Fingers and loose cables must be kept out of an open gear mesh under a robot's turntable.

Everything is measured from the pinion's axis and the top of the plate it stands over.

- Pinion: 66 mm over its teeth, from 5 to 27 mm above the plate.
- Toothed ring: 330 mm over its teeth, its centre 192 mm away, from 8 mm up.
- The turntable's disc passes 35 mm above the plate and may dip 1 mm under load.
- M4 threads in the plate, 42 mm from the axis, at 120° to either side of the line to the ring's centre. Screws with 4 mm heads come from above.
- Grease and dust; no working load.
- One per robot, 600 a year.

The guard is a round fence, open only where the ring's teeth enter. It keeps 3 mm from the pinion's tips and 3 mm from the ring's, and closes the pinion in up to the ring.

Acetal suits it: grease doesn't harm it, and if it is ever knocked into the mesh the steel teeth survive. For 600 a year it is milled from plate, without a mould.

At 28 mm it stands 1 mm higher than the pinion, and the screw heads stay 3 mm under the disc, or 2 mm when it dips. The wall is 12 mm wide, so the 4.5 mm screw holes run down its middle with 3.75 mm on each side. The two ends beside the ring are rounded at 2 mm.

CAD program (CadQuery, mm):

```python
"""Pinion guard."""

import math
import cadquery as cq

CLEAR = {3: 3.4, 4: 4.5, 5: 5.5, 6: 6.6, 8: 9.0, 10: 11.0}  # clearance holes for metric screws, by thread
TURN_MODULE = 3
TURN_TEETH = (20, 108)
TURN_X = -TURN_MODULE * sum(TURN_TEETH) / 2
FENCE_H, FENCE_W, FENCE_GAP = 28, 12, 3  # the guard round the pinion
FENCE_R = TURN_MODULE * (TURN_TEETH[0] + 2) / 2 + FENCE_GAP


def circle_of(pcd, count, start=0.0):
    return [(pcd / 2 * math.cos(a), pcd / 2 * math.sin(a)) for a in (math.radians(start + 360 * k / count) for k in range(count))]


FENCE_SCREWS = circle_of(2 * FENCE_R + FENCE_W, 3)[1:]


def make_pinion_guard():
    """Fences in the turn pinion, up to the teeth of the slewing ring."""
    ring = (
        cq.Workplane("XY")
        .center(-TURN_X, 0)
        .circle(TURN_MODULE * (TURN_TEETH[1] + 2) / 2 + FENCE_GAP)
        .extrude(FENCE_H)
    )
    return (
        cq.Workplane("XY")
        .circle(FENCE_R + FENCE_W)
        .circle(FENCE_R)
        .extrude(FENCE_H)
        .cut(ring)
        .edges("|Z")
        .fillet(2)
        .faces(">Z")
        .workplane(origin=(0, 0, 0))
        .pushPoints(FENCE_SCREWS)
        .hole(CLEAR[4])
    )


result = make_pinion_guard()
```
